This pinion takes the drive from a small brushless motor to the first gear of a steering servo, at up to 47,000 rpm and 10.5 mN m, in grease. From the motor's front face, its 1.0 mm steel shaft ends at 3.7 mm; the mating wheel has 23 teeth of module 0.3, 20 degree pressure angle and a profile shift of -0.55, lies between 2.3 and 3.5 mm, and runs 4.5 mm from the shaft's axis. Another gear turns above 4.0 mm and a third comes within 1.7 mm of the axis; the motor is fitted with its pinion already on, through a 4 mm hole, and 2,000 are made each year.

A centre distance of 4.5 mm at module 0.3 means 30 teeth in all, so the pinion has seven. They are shifted outward by 0.55, which nearly removes undercut and matches the wheel's shift. The tip diameter of 2.94 mm passes the 4 mm hole and clears the neighbouring gear.

The tooth force is only 10.5 / 1.05 = 10 N, so free-cutting brass is strong enough. It is turned, reamed and hobbed. At 1.6 mm long, the pinion overlaps the wheel by 0.2 mm at each end.

The bore is 0.985 mm, a press fit on the shaft, with a lead-in on the motor side. The grip must carry 10.5 / 0.5 = 21 N over about 1.3 mm of length, or 5 MPa of shear. Between bore and tooth roots 0.35 mm of brass remains, too little for a set screw or a key.

CAD program (CadQuery, mm):

```python
"""Motor pinion. Its motor-side end lies at z = 0, which is 2.1 mm above the motor's front face; +z points away from the motor."""

import math
import cadquery as cq

LEAD_IN, LEAD_ANGLE = 0.3, 30  # length and slope of the lead-ins
LEAD_RISE = LEAD_IN * math.tan(math.radians(LEAD_ANGLE))
PRESSURE_ANGLE = 20
PINION_BACKLASH = 0.01

MODULE, TEETH, SHIFT = 0.3, 7, 0.55
TIP_D, WIDTH = 2.94, 1.6
MOTOR_PINION_BORE = 0.985  # tight on the motor's shaft


def tooth_outline(module, teeth, shift, tip_d, backlash=PINION_BACKLASH):
    """Involute teeth with round roots, the first tooth on +x."""
    alpha = math.radians(PRESSURE_ANGLE)
    pitch_r = module * teeth / 2
    base_r, tip_r = pitch_r * math.cos(alpha), tip_d / 2
    root_r = pitch_r - module * (1.25 - shift)
    foot_r = max(base_r, root_r + module / 5)
    thickness = module * (math.pi / 2 + 2 * shift * math.tan(alpha)) - backlash

    def half_angle(r):
        roll = math.acos(min(base_r / r, 1))
        return thickness / (2 * pitch_r) + math.tan(alpha) - alpha - math.tan(roll) + roll

    def point(r, angle):
        return r * math.cos(angle), r * math.sin(angle)

    radii = [foot_r + (tip_r - foot_r) * f for f in (0, 0.15, 0.4, 0.7, 1)]
    step = 2 * math.pi / teeth
    outline = cq.Workplane("XY")
    for middle in (k * step for k in range(teeth)):
        rising = [point(r, middle - half_angle(r)) for r in radii]
        falling = [point(r, middle + half_angle(r)) for r in reversed(radii)]
        outline = (
            outline.spline(rising)
            .threePointArc(point(tip_r, middle), falling[0])
            .spline(falling)
            .threePointArc(point(root_r, middle + step / 2), point(foot_r, middle + step - half_angle(foot_r)))
        )
    return outline.close()


def led_hole(d, depth):
    """A flat-ended hole up from the origin, with a lead-in at its mouth."""
    return (
        cq.Workplane("XZ")
        .polyline([(0, 0), (d / 2 + LEAD_RISE, 0), (d / 2, LEAD_IN), (d / 2, depth), (0, depth)])
        .close()
        .revolve(360, (0, 0), (0, 1))
    )


result = (
    tooth_outline(MODULE, TEETH, SHIFT, TIP_D)
    .extrude(WIDTH)
    .cut(led_hole(MOTOR_PINION_BORE, WIDTH))
)
```
